Top half of a measuring wheel's counter housing. Millimetres: x from mid-wheel, y from the axle, z up from the seam.

- Lower half: x −137.5 to −22.5, y ±26, corners R8; lip 1 thick, 1.5 high; 2.9 tapping screws at x −121.5 and −36.5, y ±18.3. Its cradles rise past the seam: 6 wide to z 7.1 at x −120.5 to −118.3, and 15 wide to z 8 under both bush seats.
- Handle tube Ø15 at x −51, foot at z 0.4, pressed down with 100 N; M3 cross screw in a Ø4.5 spacer at z 27. A sliding collar stops at z 35.
- Five Ø20 drums, x −118 to −61.3, on a Ø2 shaft at z 7.1. Digit faces 4.2 wide, pitch 11.2, the first from x −114.4. Clear window 52.8 × 12.8 × 1.2.
- Axle bush at z 8: Ø9.2 at x −36.2 to −34, Ø10.6 at x −25.2 to −22.5.
- Axle gear Ø19.5 at z 8, x −40.6 to −37.1. The input pinion's Ø6.9 shank passes under the tube at z −5.5, x −62 to −40.6.
- Reset yoke: Ø4.2 journals at y 8, z −5.5; finger backs rest at y 16.5, z 6.5, x −73.9 and −107.5.
- Button Ø11 at x −127, flange top z 9.
- Outdoor grit; 100,000 yearly.

The shell must place handle, counter and axle in one piece, so I mould it in ABS with 2.2 mm walls and 2.5 degrees of outside draft. The seats of bush and yoke are split between the halves, so both lay in from the open side. Only the cross screw and the drum shaft need side pins.

The roof steps through 17.5, 21 and 23.5 mm; the middle step makes room for the drums. The socket is about 19.6 mm across and runs from z 35 down to −1.5, leaving a 1.9 mm floor under the tube. Its bore is 14.92 mm at the foot and drafts to about 15.5 at the mouth, where six bumps bring it back to 15 and stop the tube rocking. Braces tie the socket to the two nearest screw bosses.

Two ribs stop the yoke's fingers and so set the depth of mesh. Under the window's 1.7 mm recess, a mask has five openings of 4.2 × 6.4 mm. A rebate laps the lower half's lip against grit.

The model, in FreeCAD:

```python
"""Upper shell. Carries window, button and handle socket. It lies on its back while counter and axle are put in."""

from math import atan2, degrees, hypot, radians, tan
import FreeCAD as App
import Part
from FreeCAD import Vector

TYRE_R = 79.6
SEAM, WALL, DRAFT = 71.6, 2.2, 2.5
LEFT, RIGHT, HALF = -137.5, -22.5, 26
# the body ends within the hood
BODY, CROWN, HOOD = (LEFT, -40, HALF, 17.5, 8, 6), (-136, -42, 15, 21, 7, 4), (-62, RIGHT, HALF, 23.5, 8, 6.5)
UPPER = (BODY, CROWN, HOOD)
TOP = CROWN[3]
LIP_T, LIP_H = 1, 1.5
WINDOW_X = -90
WINDOW_L = 53.5
WINDOW_W = 13
RECESS = 1.7
MASK_Z, APERTURE = TOP - RECESS - 1.2, 6.4  # under the window, with an opening for each digit
BUTTON_X = -127
BUTTON_D = 11
SLEEVE_END = 9.5
HANDLE_X, SOCKET_D, SOCKET_TOP, BOLT_Z = -51, 19.6, 35, 27
SOCKET_END, SOCKET_FLOOR, SOCKET_BUMPS, BUMP_R, PAD = -1.5, 0.4, 6, 8, 10.1
BOLT_D = 4.6
SCREWS = [(x, y) for x in (-121.5, -36.5) for y in (-18.3, 18.3)]
WALL_L, WALL_R, CROSS_T, CROSS_HALF = -118.3, -61, 2.2, 19.6  # the counter's walls, by their inner faces
PLAY = 0.2
GEAR_X = -40.6
GEAR_W = 3.5
PRESS = 0.08  # the socket's bore is so much tighter than the tube, at its foot
CLIP_T = 0.7
CLIP_X = GEAR_X + GEAR_W + PLAY / 2
BUSH_D = 10.6
BUSH_TAIL_D = 9.2
BUSH_X = (CLIP_X + CLIP_T + PLAY / 2, RIGHT - WALL - 0.5)  # inner faces of the two walls that clamp it
AXLE_GEAR, INPUT_GEAR = (24, 0.75, -0.25, 1.35), (12, 0.75, 0.25, 1.5)
CARRY_GEAR, DRUM_GEAR = (8, 0.9, 0.35, 1.5), (20, 0.9, -0.35, 1.15)
AXLE_AT = (0, TYRE_R - SEAM)
PINION_AT = (0, AXLE_AT[1] - AXLE_GEAR[1] * (AXLE_GEAR[0] + INPUT_GEAR[0]) / 2)
DRUM_AT = (0, PINION_AT[1] + DRUM_GEAR[1] * (DRUM_GEAR[0] + CARRY_GEAR[0]) / 2)
DRUMS = 5
PITCH = 11.2
CARRY = 0.3
FACE = 3.6
GEAR = 7.8
HEART = 9.5
WIDER = 0.7
DRUM_GAP = 0.3  # from the row of drums to each wall, whose draft takes a third of it
DRUM_X = [WALL_L + DRUM_GAP + PITCH * k for k in reversed(range(DRUMS))]  # tenths first
SHAFT_D = 2
SHAFT_SEAT = 1.4
PIVOT = (8, PINION_AT[1])
JOURNAL_D = 4.2
FINGER_BACK = (8.5, 12)
FINGER_X = [x + (HEART + PITCH + CARRY) / 2 + (0 if k else WIDER) for k, x in enumerate(DRUM_X)]
TUBE_D = (15, 18, 21)

ORIGIN, X_AXIS, Z_AXIS = Vector(0, 0, 0), Vector(1, 0, 0), Vector(0, 0, 1)


def rise(length, angle=0.5):
    """What a drafted face gains over its length."""
    return length * tan(radians(angle))


def rounded(length, width, corner, height):
    """A plate with rounded corners and upright sides."""
    box = Part.makeBox(length, width, height, Vector(-length / 2, -width / 2, 0))
    return box.makeFillet(corner, [e for e in box.Edges if e.BoundBox.ZLength > height / 2])


def drafted(length, width, root, tip, dx, dy):
    """A block that stands on z = root and narrows toward z = tip, by dx and dy on each side."""
    x, y = length / 2, width / 2
    block = Part.makeWedge(-x, 0, -y, -y + dy, -x + dx, x, abs(tip - root), y, y - dy, x - dx)
    block = block.rotated(ORIGIN, X_AXIS, 90 if tip > root else -90)
    return block.translated(Vector(0, 0, root))


def rib(x0, x1, y0, y1, root, tip):
    draft = rise(abs(tip - root))
    block = drafted(x1 - x0, y1 - y0, root, tip, draft, draft)
    return block.translated(Vector((x0 + x1) / 2, (y0 + y1) / 2, 0))


def post(x, y, d, root, tip, angle=0.5, seam=0):
    """A drafted boss or core pin, d across at its tip. Its seam is turned from +x by so many degrees."""
    ends = sorted([(root, d / 2 + rise(abs(tip - root), angle)), (tip, d / 2)])
    (z0, r0), (z1, r1) = ends
    cone = Part.makeCone(r0, r1, z1 - z0, Vector(x, y, z0), Z_AXIS)
    return cone.rotated(Vector(x, y, 0), Z_AXIS, seam)


def along_x(at, d, x0, x1):
    return Part.makeCylinder(d / 2, x1 - x0, Vector(x0, at[0], at[1]), X_AXIS)


def drafted_tier(length, width, corner, height, edge):
    """A block with drafted sides, conical corners and a rounded top edge."""
    draft = rise(height, DRAFT)
    parts = [drafted(length, width - 2 * corner, 0, height, draft, 0)]
    x, y = length / 2 - corner, width / 2 - corner
    for k, (cx, cy) in enumerate([(x, y), (-x, y), (-x, -y), (x, -y)]):
        cone = Part.makeCone(corner, corner - draft, height, ORIGIN, Z_AXIS, 90)
        parts.append(cone.rotated(ORIGIN, Z_AXIS, 90 * k).translated(Vector(cx, cy, 0)))
    block = drafted(length - 2 * corner, width, 0, height, 0, draft)
    block = block.multiFuse(parts).removeSplitter().Solids[0]
    return block.makeFillet(edge, [e for e in block.Edges if e.BoundBox.ZMin > height - 0.01])


def hull(tiers, inset=0):
    """A shell's outer body, or what lies so far inside it."""
    bodies = []
    for x0, x1, half, height, corner, edge in tiers:
        tier = drafted_tier(
            x1 - x0 - 2 * inset, 2 * (half - inset), corner - inset, height - inset, edge - inset
        )
        bodies.append(tier.translated(Vector((x0 + x1) / 2, 0, 0)))
    return bodies[0].multiFuse(bodies[1:]).removeSplitter()


def lip(gap=0):
    """The lower shell's lip, or with a gap the upper shell's rebate."""
    outer, inner = [
        rounded(RIGHT - LEFT - 2 * inset, 2 * (HALF - inset), BODY[4] - inset, LIP_H + gap)
        for inset in (WALL - LIP_T - gap, WALL + 4 * gap)
    ]
    return outer.cut(inner).translated(Vector((LEFT + RIGHT) / 2, 0, 0))


def cradle(y, width, top, x0, x1):
    """Where a wall of one shell reaches past the seam to carry a shaft, and the other shell is notched."""
    tip = width / 2 - rise(abs(top), 3)
    corners = [(y - width / 2, 0), (y + width / 2, 0), (y + tip, top), (y - tip, top), (y - width / 2, 0)]
    outline = Part.makePolygon([Vector(x0, py, pz) for py, pz in corners])
    return Part.Face(outline).extrude(Vector(x1 - x0, 0, 0))


CROSS = [(WALL_L - CROSS_T, WALL_L), (WALL_R, WALL_R + CROSS_T), (BUSH_X[0], BUSH_X[0] + CROSS_T)]
RISING = [(0, 6, DRUM_AT[1], *CROSS[0]), (0, 15, AXLE_AT[1], *CROSS[2]), (0, 15, AXLE_AT[1], BUSH_X[1], RIGHT)]
HANGING = [(PIVOT[0], 8, PIVOT[1], *wall) for wall in CROSS[:2]]


def notches(cradles):
    return [cradle(y, width + PLAY, top, x0 - 0.5, x1 + 0.5) for y, width, top, x0, x1 in cradles]


def seats():
    """Half of each lies in either shell."""
    return [
        along_x(DRUM_AT, SHAFT_D, WALL_L - SHAFT_SEAT, WALL_L + 0.5),
        along_x(PIVOT, JOURNAL_D + PLAY, CROSS[0][0] - 0.5, CROSS[1][1] + 0.5),
        along_x(AXLE_AT, BUSH_TAIL_D, CROSS[2][0] - 0.5, CROSS[2][1] + 0.5),
        along_x(AXLE_AT, BUSH_D, BUSH_X[1] - 0.5, RIGHT + 1),
    ]


def shaft_way():
    """The drum shaft is pushed in through the socket, and sticks in the counter's wall."""
    return along_x(DRUM_AT, SHAFT_D - 0.05, WALL_R - 0.5, HANDLE_X).fuse(
        along_x(DRUM_AT, SHAFT_D + 1.5, HANDLE_X - 5, GEAR_X)
    )


def socket_bore():
    """Tight on the tube's foot."""
    bore = post(0, 0, TUBE_D[0] - PRESS, SOCKET_TOP, SOCKET_FLOOR, seam=60)
    bump = Part.makeCylinder(
        BUMP_R, 3, Vector(TUBE_D[0] / 2 + BUMP_R, -1.5, SOCKET_TOP - 2.5), Vector(0, 1, 0)
    )
    for k in range(SOCKET_BUMPS):
        bore = bore.cut(bump.rotated(ORIGIN, Z_AXIS, (180 + 360 * k) / SOCKET_BUMPS))
    return bore.translated(Vector(HANDLE_X, 0, 0))


def pane(inset, z0, z1):
    plate = rounded(WINDOW_L - 2 * inset, WINDOW_W - 2 * inset, 2.5 - inset, z1 - z0)
    return plate.translated(Vector(WINDOW_X, 0, z0))


roof = HOOD[3]
inside = []
for x0, x1 in CROSS:
    inside.append(rib(x0 - rise(roof), x1 + rise(roof), -CROSS_HALF - 2, CROSS_HALF + 2, roof, 0))
for x, y in SCREWS:
    inside.append(post(x, y, 6, roof, 0, seam=60))
    inside.append(rib(x - 0.8, x + 0.8, *sorted((y, 1.5 * y)), roof, LIP_H + 0.5))
for x, y in SCREWS[2:]:  # braces from the socket to the screws beside it
    brace = rib(0, hypot(y, x - HANDLE_X), -0.9, 0.9, roof, 0.5)
    brace = brace.rotated(ORIGIN, Z_AXIS, degrees(atan2(y, x - HANDLE_X)))
    inside.append(brace.translated(Vector(HANDLE_X, 0, 0)))
for x in (FINGER_X[1], FINGER_X[-1]):  # the fingers' backs rest on these, and so set the pinions' depth
    back = PIVOT[0] + FINGER_BACK[0] - rise(roof - PIVOT[1] - FINGER_BACK[1])
    inside.append(rib(x - 0.9, x + 0.9, back, HALF, roof, 3))
inside.append(post(BUTTON_X, 0, BUTTON_D + 3.6, roof, SLEEVE_END))
inside.append(pane(-1.4, MASK_Z, TOP))
inside = inside[0].multiFuse(inside[1:]).common(hull(UPPER, 1))

socket = post(HANDLE_X, 0, SOCKET_D, TOP - 1, SOCKET_TOP, 1, seam=90)
socket = socket.makeFillet(0.8, [e for e in socket.Edges if e.BoundBox.ZMin > SOCKET_TOP - 0.01])
shell = (
    hull(UPPER)
    .fuse(socket)
    .fuse(rib(HANDLE_X - PAD - 0.1, HANDLE_X + PAD + 0.1, -3.6, 3.6, TOP, BOLT_Z + 3.5))
    .cut(hull(UPPER, WALL))
    .fuse(inside)
    .fuse(post(HANDLE_X, 0, SOCKET_D - 0.2, TOP + 1, SOCKET_END, seam=150))
)
for c in HANGING:
    shell = shell.fuse(cradle(*c))
for tool in [lip(0.1), *notches(RISING), *seats(), shaft_way(), socket_bore(), pane(0, TOP - RECESS, TOP + 1)]:
    shell = shell.cut(tool)
for x in DRUM_X:
    shell = shell.cut(Part.makeBox(GEAR - FACE, APERTURE, RECESS, Vector(x + FACE, -APERTURE / 2, MASK_Z)))
shell = shell.cut(post(BUTTON_X, 0, BUTTON_D + PLAY, SLEEVE_END - 1, TOP + 1))
shell = shell.cut(along_x((0, BOLT_Z), BOLT_D, HANDLE_X - PAD - 1, HANDLE_X + PAD + 1))
for x, y in SCREWS:  # pilot holes for 2.9 tapping screws
    shell = shell.cut(post(x, y, 2.1, 0, (HOOD if x > HOOD[0] else BODY)[3] - WALL))

result = shell.removeSplitter()
Part.show(result)
```
